A robot's vertical tool shaft runs through two nuts, one above the other. The lower sits in the arm's casting. This part carries the upper one and must hold it on the same axis, or the shaft binds. Positions count from that axis.
- Upper nut's bearing: Ø56 outer ring, with a Ø72 × 6 flange on top and four M4 × 12 screws on Ø64, at 45° to the arm.
- Casting: three posts with M4 threads at (−14, ±39) and (40.5, 0), all of one height. Two Ø4 locating pins at (−4, ±38), one round and one relieved.
- Load: 450 N up or down along the shaft, and 125 N sideways from a belt's pull, besides its pre-tension.
- 1,500 a year.

Alignment decides this part. It is milled from 6061 plate, and the Ø56 seat, the pin holes and all the screw holes are cut in one set-up, so no re-clamping comes between the pins and the nut. The round pin fixes the position and the relieved one only the angle, so the two can't fight.

The plate is 8 mm thick. The M4 screws pass the 6 mm flange and engage 6 mm. They share 450 N, about 110 N each, so thread strength is no issue; the thickness also gives the bearing's ring a good length of seat.

In plan it is a Ø76 disc, which leaves 4 mm outside the flange's threads, with three ears out to the posts. Two of the ears take a pin as well. A lead-in at the top of the seat guides the ring in from above. It is left bare.

CAD program (CadQuery, mm):

```python
"""Nut plate."""

import math
import cadquery as cq

CLEAR = {3: 3.4, 4: 4.5, 5: 5.5, 6: 6.6, 10: 11}
LEAD_IN = 0.5  # chamfer at the top of the seat
DOWEL_D = 4
NUT_POSTS = [(-14, -39), (40.5, 0), (-14, 39)]
NUT_PLATE_T = 8
NUT_PLATE_R = 38
NUT_DOWELS = [(-4, -38), (-4, 38)]
NUT_RING = 56
NUT_PCD = 64


def polar(r, degrees):
    return r * math.cos(math.radians(degrees)), r * math.sin(math.radians(degrees))


def circle_of(pcd, count, start=0):
    return [polar(pcd / 2, start + 360 * k / count) for k in range(count)]


def band(circles):
    """The outline of a band laid counter-clockwise round circles (x, y, r)."""
    normals = []
    for (x0, y0, r0), (x1, y1, r1) in zip(circles, circles[1:] + circles[:1]):
        normals.append(math.degrees(math.atan2(y1 - y0, x1 - x0) - math.acos((r0 - r1) / math.hypot(x1 - x0, y1 - y0))))

    def on_circle(k, degrees):
        x, y, r = circles[k % len(circles)]
        dx, dy = polar(r, degrees)
        return x + dx, y + dy

    outline = cq.Workplane("XY").moveTo(*on_circle(0, normals[-1]))
    for k in range(len(circles)):
        sweep = (normals[k] - normals[k - 1]) % 360
        outline = outline.threePointArc(on_circle(k, normals[k - 1] + sweep / 2), on_circle(k, normals[k]))
        outline = outline.lineTo(*on_circle(k + 1, normals[k]))
    return outline.close()


NUT_SCREWS = circle_of(NUT_PCD, 4, 45)
NUT_EARS = [[(*NUT_POSTS[0], 6.5), (*NUT_DOWELS[0], 5.5)], [(*NUT_POSTS[1], 6.5)], [(*NUT_DOWELS[1], 5.5), (*NUT_POSTS[2], 6.5)]]
NUT_PLATE = [circle for ear in NUT_EARS for circle in (*ear, (0, 0, NUT_PLATE_R))]  # three ears on a disc

result = (
    band(NUT_PLATE)
    .extrude(NUT_PLATE_T)
    .faces(">Z")
    .workplane(origin=(0, 0, NUT_PLATE_T))
    .cskHole(NUT_RING, NUT_RING + 2 * LEAD_IN, 90)
    .pushPoints(NUT_POSTS)
    .hole(CLEAR[4])
    .pushPoints(NUT_DOWELS)
    .hole(DOWEL_D)
    .pushPoints(NUT_SCREWS)
    .hole(4)
)
```
